- Winds two 2 mm cords together to lift a robot's collector arms. One drum a year.
- Datum: mounting face of a gearmotor whose shaft points down; depths run downward.
- Shaft: 10 mm, with a 1 mm flat from depth 3 to its end at depth 37. Rated 40 rpm and 1.5 N m.
- The cords leave on opposite sides at depths 15 and 19, through slots that span depths 11 to 27.
- Stroke: 60 mm of each cord within 2 seconds.
- Pull: 64 N for both cords in normal lifting.
- A mounting plate reaches to depth 4. Keep within 30 mm of the axis.
- The cords go slack in use and must not slip off.

Speed and torque fix the barrel between them. At 20 mm, a 2 mm cord runs at 11 mm radius and winds 69 mm a turn. 40 rpm then takes in 60 mm in 1.3 seconds, and 64 N needs 0.7 N m of the 1.5 available.

The stroke is less than one turn, so both cords share one barrel, 14 mm long, which lies opposite the slots. Flanges 34 mm across stand 7 mm above it and keep slack cord on.

Each flange has a 2.5 mm hole just outside the barrel. One cord is knotted behind each, so they start from opposite ends.

A hub 22 mm across at the lower end takes an M5 set screw onto the shaft's flat, where a key reaches it from the side.

The drum is turned from 6061, with barrel and bore cut in one chucking.

The part in OpenSCAD (millimetres):

```openscad
// Winch drum. z runs up from its lower end, which lies at depth 38.

$fn = 96;
eps = 0.01;

UP = [0, 0, 0];
DOWN = [180, 0, 0];
FORE = [0, 90, 0];
DRUM_D = 20;
DRUM_BORE = 10.02;

// Revolves (radius, z) points about z.
module turned(profile) {
    rotate_extrude() polygon(profile);
}

module sleeve(profile, bore) {
    turned(concat(
        [[bore / 2, profile[0][1]]],
        profile,
        [[bore / 2, profile[len(profile) - 1][1]]]
    ));
}

// Hole into a face that looks toward out.
module hole(point, out, d, depth) {
    translate(point) rotate(out) translate([0, 0, -depth - eps])
        cylinder(d = d, h = depth + 2 * eps);
}

DRUM_PROFILE = [
    [10.5, 0], [11, 0.5], [11, 11], [17, 11], [17, 13],
    [DRUM_D / 2, 13], [DRUM_D / 2, 27], [17, 27], [17, 29]
];
DRUM_SET_Z = 5.5;
DRUM_CORD_R = 13;

module winch_drum() {
    difference() {
        sleeve(DRUM_PROFILE, DRUM_BORE);
        hole([11, 0, DRUM_SET_Z], FORE, 5, 11);
        // a cord is knotted behind each flange
        hole([0, DRUM_CORD_R, DRUM_PROFILE[len(DRUM_PROFILE) - 1][1]], UP, 2.5, 2);
        hole([0, -DRUM_CORD_R, DRUM_PROFILE[3][1]], DOWN, 2.5, 2);
    }
}

winch_drum();
```
